Two reed switches tell a wafer tool whether its gate valve is open or shut. A magnet on the moving drive trips them. This part carries both switches on the valve's bottom plate.

Heights are from the plate's underside.

- **Mounting:** an upright face in a notch of the plate, 32 mm wide with 3.5 mm corner radii. It has two M3 threads 14 mm apart, 3.75 mm high.
- **Switches:** 4 g each, against the same plane, on the magnet's side. Each has two M3 holes 14 mm apart, at heights of 21 and 81 mm, through a 3 mm flange with a 3 mm threaded strip behind it.
- **Setting:** each switch must shift at least 2 mm up or down, with its screws reached from outside.
- **Room:** a cover lies 6 mm outside the mounting face, and a ceiling 94.5 mm up.
- **Surroundings:** up to 120 °C.
- **Quantity:** 300 a year.

The mounting face and both switches share one plane, so a flat plate does the job without a bend. At 300 a year it is laser-cut, which needs no tool. Aluminium 5052 is not magnetic; a plain steel plate behind the reeds would draw off some of the magnet's field.

The plate is 24 mm wide because the notch's corner radii leave 25 mm of flat face. It is 88 mm high, which leaves 2.8 mm of metal above the upper slots and 6.5 mm to the ceiling.

Two 3.4 mm round holes fix the foot. Each switch gets two upright slots, 3.4 mm wide, that let it move 2.5 mm either way.

With 2 mm sheet, an M3 x 8 screw just fills plate, flange and strip: 2 + 3 + 3 mm. Sheet and a 1.65 mm button head take 3.65 mm of the 6 mm to the cover.

The part in build123d (millimetres):

```python
"""Switch bracket. Flat in its own plane: x across its width, y up from the underside of the bottom plate."""

from build123d import *

BASE_T = 7.5
Z_BASE = 23.5
STROKE = 67
Z_KNEE = 108
BRACKET_W = 24
BRACKET_H = 88
BRACKET_T = 2
BRACKET_R = 1
SWITCH_PITCH = 14
SWITCH_ARM = 7
SWITCH_SLOT = 5
SWITCH_PAST = 3.5
SWITCHES = {-1: Z_KNEE - STROKE - SWITCH_PAST, 1: Z_KNEE + SWITCH_PAST}  # heights of the reeds for open and shut, from a datum 23.5 mm (Z_BASE) below the bottom plate's underside
CLEAR = {3: 3.4, 4: 4.5, 5: 5.5, 6: 6.6, 8: 9}
SWITCH_SCREWS = [z - side * SWITCH_ARM for side, z in SWITCHES.items()]

with BuildPart() as part:
    with BuildSketch():
        RectangleRounded(BRACKET_W, BRACKET_H, BRACKET_R, align=(Align.CENTER, Align.MIN))
        with GridLocations(SWITCH_PITCH, 0, 2, 1):
            with Locations((0, BASE_T / 2)):
                Circle(CLEAR[3] / 2, mode=Mode.SUBTRACT)
            with Locations(*[(0, z - Z_BASE) for z in SWITCH_SCREWS]):
                SlotCenterToCenter(SWITCH_SLOT, CLEAR[3], rotation=90, mode=Mode.SUBTRACT)
    extrude(amount=BRACKET_T)

result = part.part
```
